The last axis of a robot has a built-in motor. Its shaft carries these bought pieces; positions count from the inner face of the front bearing, forward positive.

- Front bearing 6204 (20 bore, 14 wide): 0 to 14.
- Lip seal for a 20 mm shaft: 15 to 22.
- Sun gear with a shank 10.02 mm thick and 20 long, whose shoulder stands at 24.
- Magnet rotor, 32 bore: −10 to −70. It goes on from the rear.
- Rear bearing 6204: −136 to −150, pushed forward by a spring.
- Brake hub, 14 bore: within −159 to −198.
- Resolver rotor, 12 bore: −199 to −218.

The motor gives 6.5 N m, the brake holds 10 N m, and speed reaches 4,000 rpm. The resolver and the gear must run true. Oil stands in front of the seal. We build 3,000 a year.

Everything behind the front bearing has to pass over the rear end, so the diameters fall step by step toward it: 32, 20, 14 and 12 mm. The magnet rotor stops against a 35 mm collar. Behind its seat I relieve the shaft to 31 mm, so the rotor's bore slides freely until its last 60 mm.

Once the gear is in, both bearings sit on 20.01 mm. They stop on 26 mm shoulders, which meet only their inner rings. The front seat runs on to the end of the shaft as the seal's track. The gear's shank is pressed into a reamed 10 mm bore, 22 deep, in the front end. It reaches under the front bearing and swells the seat there by 0.02 × 10/20 = 0.01 mm. A seat of 20.01 mm would grow to 20.02 mm, which is more than k5 allows (20.011 mm) and can use up the bearing's play. So the front seat is ground to 20.00 mm before the gear goes in, and grows to 20.01 mm.

Strength isn't critical. The brake's 10 N m on the 14 mm seat gives 19 MPa of shear. I still take heat-treated 42CrMo4, since the press fits and the seal need a firm surface. For the seal alone that isn't enough: at 4,000 rpm its lip rubs at 4.2 m/s, where the track should have 55 HRC, and this steel has about 30. So the track, from 15 to 22 mm, is induction-hardened to 55 HRC, about 1 mm deep.

The shaft is 242 mm long. It is turned from bar, hardened on the seal's track, then ground on all its seats and in the gear's bore, for true running at 4,000 rpm.

The part in build123d (millimetres):

```python
"""Rotor shaft. z points forward, and the front bearing's inner face lies at z = 84."""

from typing import NamedTuple
from build123d import *

X, Y, Z = Vector(1, 0, 0), Vector(0, 1, 0), Vector(0, 0, 1)
LEAD_IN = 0.5
BEARING_FIT = 0.01  # k5
PITCH = {3: 0.5, 4: 0.7, 5: 0.8, 6: 1, 8: 1.25, 10: 1.5, 12: 1.75, 16: 2, 20: 1.5, 24: 3, 13.157: 1.337, 20.955: 1.814}


def tight(d):
    """A shaft that is pressed into a steel hub is 0.18% over its bore."""
    return round(1.0018 * d, 2)


def at_z(z, spots=((0, 0),)):
    return [Vector(x, y, z) for x, y in spots]


def on(point, out=Z, x_dir=None):
    """The place of a piece whose z points along out."""
    return Location(Plane(point, x_dir or (Y if abs(out.X) > 0.9 else X - out * out.X), out))


def moved(place, point):
    return (place * Pos(point)).position


def aimed(place, way):
    return moved(place, way) - place.position


class Holes(NamedTuple):
    """Like holes: mouths, the way out of them, diameter and depth."""
    spots: list
    out: Vector
    d: float
    depth: float
    kind: str = "drill"  # drill, tap or ream
    blind: bool = False
    point: float = 0.182  # the length of the drill's point, in diameters

    @property
    def drill(self):
        return {"tap": round(self.d - PITCH.get(self.d, 0), 1), "ream": round(self.d - 0.2, 1)}.get(self.kind, self.d)

    @property
    def drilled(self):
        return self.depth + self.blind * {"tap": 3 * PITCH.get(self.d, 0), "ream": 0.6}.get(self.kind, 0)

    @property
    def from_behind(self):
        return self._replace(spots=[p - self.out * self.depth for p in self.spots], out=-self.out)

    def placed(self, place):
        return self._replace(spots=[moved(place, p) for p in self.spots], out=aimed(place, self.out))

    @property
    def threads(self):
        return [{"male": False, "d": self.d, "pitch": PITCH[self.d], "from": p, "to": p - self.out * self.depth} for p in self.spots]


STATOR_6, STATOR_6_Z, ROTOR_6_BORE = (60, 100, 60), 14, 32  # bore, outside, stack
BALL_BEARING = (20, 47, 14)
FRONT_BALL_Z, REAR_BALL_Z = 84, -66
SHIELD_BACK = -74
BRAKE_6, RESOLVER_6 = (14, 84, 40), (12, 52, 20)  # bore, outside, length
RESOLVER_Z = SHIELD_BACK - BRAKE_6[2]
SHAFT_6_TIP = 108
# The front seat is ground before the gear goes in, whose shank then swells it by 0.01, to k5.
# From z = 99 to 106 it is the seal's track, induction-hardened to 55 HRC, 1 deep
FRONT_SEAT_D = BALL_BEARING[0]
ROTOR_SHAFT = [(0, RESOLVER_Z - RESOLVER_6[2]), (tight(RESOLVER_6[0]), RESOLVER_Z - RESOLVER_6[2], LEAD_IN), (tight(RESOLVER_6[0]), RESOLVER_Z),
               (tight(BRAKE_6[0]), RESOLVER_Z, LEAD_IN), (tight(BRAKE_6[0]), SHIELD_BACK - 1), (BALL_BEARING[0] + BEARING_FIT, SHIELD_BACK - 1, LEAD_IN),
               (BALL_BEARING[0] + BEARING_FIT, REAR_BALL_Z + BALL_BEARING[2]), (26, REAR_BALL_Z + BALL_BEARING[2]), (26, -50), (ROTOR_6_BORE - 1, -50),
               (ROTOR_6_BORE - 1, STATOR_6_Z), (tight(ROTOR_6_BORE), STATOR_6_Z, 0.3), (tight(ROTOR_6_BORE), STATOR_6_Z + STATOR_6[2]), (35, STATOR_6_Z + STATOR_6[2]),
               (35, 80), (26, 80), (26, FRONT_BALL_Z), (FRONT_SEAT_D, FRONT_BALL_Z), (FRONT_SEAT_D, SHAFT_6_TIP, 1), (0, SHAFT_6_TIP)]
SHAFT_6_BORE = Holes(at_z(SHAFT_6_TIP), Z, 10, 22, "ream", True)


def broken(profile):
    """(radius, height) points of a turned profile (diameter, height, chamfer)."""
    points = [Vector(p[0] / 2, p[1]) for p in profile]
    out = []
    for k, (point, given) in enumerate(zip(points, profile)):
        cut = given[2] if len(given) > 2 else 0
        out += [point + (points[(k + way) % len(points)] - point).normalized() * cut for way in (-1, 1)] if cut else [point]
    return [(p.X, p.Y) for p in out]


def spin(sketch, axis, mode):
    radial = on(axis.position, axis.direction).x_axis.direction
    revolve(Plane(axis.position, radial, radial.cross(axis.direction)) * sketch, axis, mode=mode)


def turned(profile, axis=Axis.Z, mode=Mode.ADD):
    """Revolves (diameter, height, chamfer) points."""
    spin(Face(Wire.make_polygon(broken(profile))), axis, mode)


def drill(*groups):
    """Cuts holes; a blind one ends in the drill's point, and a reamed one has a lead-in."""
    cutters = []
    for holes in groups:
        mouth = [(holes.d + 2 * LEAD_IN, 0), (holes.d, -LEAD_IN)] if holes.kind == "ream" else [(holes.d, 0)]
        full = holes.drilled if holes.kind == "ream" else holes.depth
        end = [(holes.drill, -full), (holes.drill, -holes.drilled), (0, -holes.drilled - holes.point * holes.drill)] if holes.blind else [(0, -full)]
        with BuildPart() as cutter:
            turned(list(dict.fromkeys([(0, 0), *mouth, (holes.d, -full), *end])))
        cutters += [on(spot, holes.out) * cutter.part for spot in holes.spots]
    add(cutters, mode=Mode.SUBTRACT)


def bore(*groups):
    for seats in groups:
        mouth = [(seats.d, seats.depth - seats.lead), (seats.d + 2 * seats.lead, seats.depth)] if seats.lead else [(seats.d, seats.depth)]
        with BuildPart() as cutter:
            turned([(0, 0), (seats.d, 0), *mouth, (0, seats.depth)])
        add([on(spot, seats.out) * cutter.part for spot in seats.spots], mode=Mode.SUBTRACT)


def lathe_piece(profile, *holes, seats=()):
    with BuildPart() as piece:
        turned(profile)
        bore(*seats)
        if holes:
            drill(*holes)
    return piece.part


result = lathe_piece(ROTOR_SHAFT, SHAFT_6_BORE)
```
